The head and neck of a delivery robot are bolted to the top of a hollow sheet-steel column, which needs an end piece to take the bolts. Measured from the middle of the column's top front edge, the steel sides' inner faces are at x ±49, and the free depth runs from about 2 to 32.5 mm back; the rear is closed by a removable cover. The column tilts forward by 5 degrees there, but the neck's seat is level.

Two M6 bolts come up from below at x ±42, 14.3 mm back. The neck's front edge stands 1 mm ahead of the column. A tongue on the neck, 66 mm wide, dips into the column right behind its front sheet, and four cables up to 5 mm thick pass beside it. People push or pull the head with 250 N, 157 mm above this joint. Make 300 a year.

250 N at 157 mm is 39 N m. When the head is pulled forward it tips about this plate's front edge, 12.2 mm from the bolts, so each bolt pulls with 39,250 / (2 x 12.2) = 1.6 kN.

That calls for a thick plate: 6 mm S235, 98 x 30 mm, laser cut and welded between the column's sides. The bolts sit only 7 mm from the welds, so the plate bends with 1,609 x 7 / 180 = 63 MPa.

A notch 70 mm wide and 22 mm deep, open to the front, passes the tongue and the cables. It leaves a strip 8 mm deep at the rear that ties the two bolted ends together. The bolt holes are 6.6 mm. The front edge starts 2.1 mm back, which clears the tilted front sheet through the plate's full thickness.

CAD program (CadQuery, mm):

```python
"""Column cap.

x is to the robot's left, y to its rear, z up; the origin is on the floor under the drive axle.
The middle of the column's top front edge lies at y = -299.3, z = 610, level with the plate's top.
"""

import math
import cadquery as cq

SIDES = (1, -1)
FRAME_T = 3
CLEAR = {3: 3.4, 4: 4.5, 5: 5.5, 6: 6.6}  # clearance holes, ISO 273
DECK_TOP = 213
MAT_T = 3
DECK_Z = DECK_TOP - MAT_T - FRAME_T  # underside of the deck plate
FOOT_T = 6
COLUMN_W, COLUMN_Y, COLUMN_Z, COLUMN_TOP = 104, -345, DECK_Z + FRAME_T + FOOT_T, 610
COLUMN_LEAN = 9
COLUMN_NOD = 5
COLUMN_RISE = 330
CAP_FRONT, CAP_L, CAP_WAY = 2.1, 30, (70, 22)  # plate in the column's top
HEAD_Y = -312
HEAD_BOLT_X = 42
HEAD_BOLT_Y = 27


def step(start, length, angle):
    return start[0] + length * math.cos(math.radians(angle)), start[1] + length * math.sin(math.radians(angle))


KNEE = step((COLUMN_Y, COLUMN_Z), COLUMN_RISE, 90 - COLUMN_LEAN)
CROWN = step(KNEE, (COLUMN_TOP - KNEE[1]) / math.cos(math.radians(COLUMN_NOD)), 90 + COLUMN_NOD)
HEAD_BOLTS = [(s * HEAD_BOLT_X, HEAD_Y + HEAD_BOLT_Y) for s in SIDES]

front = (0, CROWN[0] + CAP_FRONT, COLUMN_TOP - FOOT_T)

way = (
    cq.Workplane("XY", origin=front)
    .box(CAP_WAY[0], 2 * CAP_WAY[1], FOOT_T, centered=(True, True, False))
    .edges("|Z")
    .fillet(6)
)

cap = (
    cq.Workplane("XY", origin=front)
    .box(COLUMN_W - 2 * FRAME_T, CAP_L, FOOT_T, centered=(True, False, False))
    .cut(way)
    .faces(">Z")
    .workplane(origin=(0, 0, COLUMN_TOP))
    .pushPoints(HEAD_BOLTS)
    .hole(CLEAR[6])
)

result = cap
```
